Sliding air tube of a sprung vacuum nozzle. Datum z = 0: the step behind a loose collar; +z is rearward. Sizes in mm, at rest.

- Guided in a honed Ø3.00 bore from z = 6.5 to 23.8. This fit is the only sliding seal against 80 kPa: leak at most 0.05 l/min, sideways play of the pick face (z = -8.8) within ±0.03.
- A fixed radial point, Ø1.19, stands at z = 14.2 and ends 0.8 from the axis. It stops the tube at rest and after 2.5 of rearward travel, taking 50 N, and limits turning to ±1°.
- Collar: bore Ø2.1, from z = 0 to -2.4, with a 0.1 chamfer at z = 0.
- Ahead of it a tip with a Ø2.00 socket is pressed on, over 3.7.
- A spring, Ø3.4 inside, surrounds the tube from z = -0.5 to 6.5 and is fitted from the rear.
- Air passage at least 1 wide throughout.
- Knocks of 20 N sideways at the pick face.
- 5,000 a year, washed weekly.

Sliding without a soft seal calls for a hard, rustproof surface: 420 stainless, turned, keyway milled, hardened, then ground.

- **Guide:** Ø2.99, about 13.3 long. The pick face moves by ±0.017 from play. Behind the keyway the guide stays fully round for 5.26, to seal the vacuum.
- **Keyway:** 1.2 wide and 3.69 long, closed at both ends, which are the stops. Its floor is 0.6 from the axis, 0.2 below the point.
- **Air:** 26.3 is too deep for one small drill, so Ø1.4 comes from the front and Ø1.2 from the rear. The rear hole is 0.35 off centre; on the axis it would break into the keyway. A wall of 0.35 remains.
- **Stem:** Ø2.5, clear of the spring.
- **Spigot:** Ø2.02 for a 0.02 press, with a 15° lead-in. A 20 N knock bends its root to 20 × 8.8/0.622 = 283 MPa, which hardened steel takes; an R0.15 radius eases the corner.

The part in OpenSCAD (millimetres):

```openscad
// Plunger. z = 0 is the step behind the collar. The keyway's ends are the stops; its floor stays closed to the air passage.

$fn = 96;

EDGE = 0.15;
NOSE_L = 5;
BORE_D = 3;  // honed guide and vacuum port
SCREW_AT = 2.7;  // NOSE_L + SCREW_AT is from the bore's front to the screw that carries the fixed point
POINT_PLAY = 0.01;  // across the keyway
SOCKET_D = 2;  // reamed
PRESS_L = 3.7;  // of the spigot in the socket; the press's stop sets it
TIP_TIGHT = 0.02;
COLLAR_L = 1.9;
PILOT_L = 0.5;
SPRING_L = 7;  // fitted
STEM_D = 2.5;
STROKE = 2.5;
PLUNGER_PLAY = 0.01;  // matched to the honed bore and oiled; the fit is the vacuum seal
SPIGOT_R = 0.15;
SPIGOT_LEAD_L = 0.3;
SPIGOT_LEAD_ANGLE = 15;
AIR_D = 1.4;  // through spigot and stem
AIR_L = 14.5;
AIR_REAR_D = 1.2;
AIR_REAR_L = 13;
AIR_OFFSET = 0.35;  // away from the keyway, to leave a wall under it
DRILL_POINT = 140;
KEYWAY_W = 1.2;
KEYWAY_FLOOR = 0.6;  // from the axis
TAIL_L = 6;  // guides, and seals the keyway and screw from the vacuum
PLUNGER_D = BORE_D - PLUNGER_PLAY;
SPIGOT_D = SOCKET_D + TIP_TIGHT;
SPIGOT_L = PILOT_L + COLLAR_L + PRESS_L;
STEM_L = SPRING_L - PILOT_L;
COLLAR_AT = -NOSE_L - SPRING_L;
STEP_AT = COLLAR_AT + PILOT_L;
KEY_AT = SCREW_AT - STEP_AT;
PLUNGER_L = KEY_AT + TAIL_L;
POINT_D = KEYWAY_W - POINT_PLAY;
KEYWAY_L = STROKE + POINT_D;
KEYWAY_AT = KEY_AT - STROKE / 2;
SPIGOT_OUTLINE = [
    [SPIGOT_D / 2 - SPIGOT_LEAD_L * tan(SPIGOT_LEAD_ANGLE), -SPIGOT_L],
    [SPIGOT_D / 2, SPIGOT_LEAD_L - SPIGOT_L],
    // fillet under the step
    for (i = [0 : 16])
        let (a = 180 - 90 * i / 16)
        [SPIGOT_D / 2 + SPIGOT_R * (1 + cos(a)), SPIGOT_R * (sin(a) - 1)],
    [STEM_D / 2, 0],
];
eps = 0.01;

// The room that a drill leaves, from z = 0 upward.
module drilled(d, depth) {
    rotate_extrude()
        polygon([[0, -eps], [d / 2, -eps], [d / 2, depth], [0, depth + d / 2 / tan(DRILL_POINT / 2)]]);
}

module keyway() {
    translate([KEYWAY_FLOOR, 0, KEYWAY_AT])
        rotate([0, 90, 0])
            linear_extrude(PLUNGER_D / 2)
                hull()
                    for (s = [-1, 1])
                        translate([s * (KEYWAY_L - KEYWAY_W) / 2, 0])
                            circle(d = KEYWAY_W);
}

guide_front = STEM_L + (PLUNGER_D - STEM_D) / 2;

module plunger() {
    difference() {
        rotate_extrude()
            polygon(concat(
                [[0, -SPIGOT_L]],
                SPIGOT_OUTLINE,
                [
                    [STEM_D / 2, STEM_L],
                    [PLUNGER_D / 2, guide_front],
                    [PLUNGER_D / 2, PLUNGER_L - EDGE],
                    [PLUNGER_D / 2 - EDGE, PLUNGER_L],
                    [0, PLUNGER_L],
                ]
            ));
        translate([0, 0, -SPIGOT_L])
            drilled(AIR_D, AIR_L);
        translate([-AIR_OFFSET, 0, PLUNGER_L])
            rotate([180, 0, 0])
                drilled(AIR_REAR_D, AIR_REAR_L);
        keyway();
    }
}

plunger();
```
